We need the cross member that joins the two bottom rails of a bench machine's base frame. Each machine has two, one under the middle and one at the rear, so 240 a year, and one part should serve both places.

The rails are 50 mm square mild steel tube, with 502 mm between their inner faces. Take the middle of that gap as x = 0 and the rails' underside as z = 0. A 3 mm floor pan lies against z = 0 and is screwed up into the member with one M4 at x = 0, on its centre line. At the rear, a sheet panel is screwed on from behind with M4 at x = ±200, z = 15. The pan hangs up to 50 N of electrics on the middle of each member. Indoor use, coated together with the frame.

The rails are mild steel and the frame is coated as one, so this is S235 square tube, sawn to 502 mm and welded between the rails' inner faces.

I take 30 x 30 x 2 mm. Its centre then lies at z = 15 when its underside is flush with the rails, which is where the rear panel's screws come. Load hardly matters: 50 N at mid-span gives 50 x 502 / 4 = 6.3 N m, about 4 MPa at the middle hole.

A 2 mm wall is too thin for a useful M4 thread, so each screw gets a rivet nut in a 6.1 mm hole. The nut is 9 mm long when set, and the tube is 26 mm wide inside. One hole is in the bottom wall at the middle, and two are in the rear wall at ±200 mm. The middle member doesn't use its rear holes, but one drilling jig then serves both places.

CAD program (CadQuery, mm):

```python
"""Lower tie. The origin is in the middle of the tube, 15 mm above the rails' underside."""

import cadquery as cq

WALL, TUBE_R = 2, 3
SILL = 50
TUBE = 30
SILL_X = 276
TIE_HOLES = (-200, 200)
RIVET_NUT = {3: (5.1, 8), 4: (6.1, 9)}


def nut_hole(m, workplane, points):
    """Holes for rivet nuts in a tube's wall."""
    return workplane.pushPoints(points).circle(RIVET_NUT[m][0] / 2).extrude(WALL)


def square_tube(long, side):
    bore = side - 2 * WALL
    inside = cq.Workplane("XY").box(long, bore, bore).edges("|X").fillet(TUBE_R - WALL)
    return cq.Workplane("XY").box(long, side, side).edges("|X").fillet(TUBE_R).cut(inside)


def make_lower_tie():
    bottom = cq.Workplane("XY", origin=(0, 0, -TUBE / 2))
    rear = cq.Workplane("XZ", origin=(0, TUBE / 2, 0))
    return (
        square_tube(2 * SILL_X - SILL, TUBE)
        .cut(nut_hole(4, bottom, [(0, 0)]))
        .cut(nut_hole(4, rear, [(x, 0) for x in TIE_HOLES]))
    )


result = make_lower_tie()
```
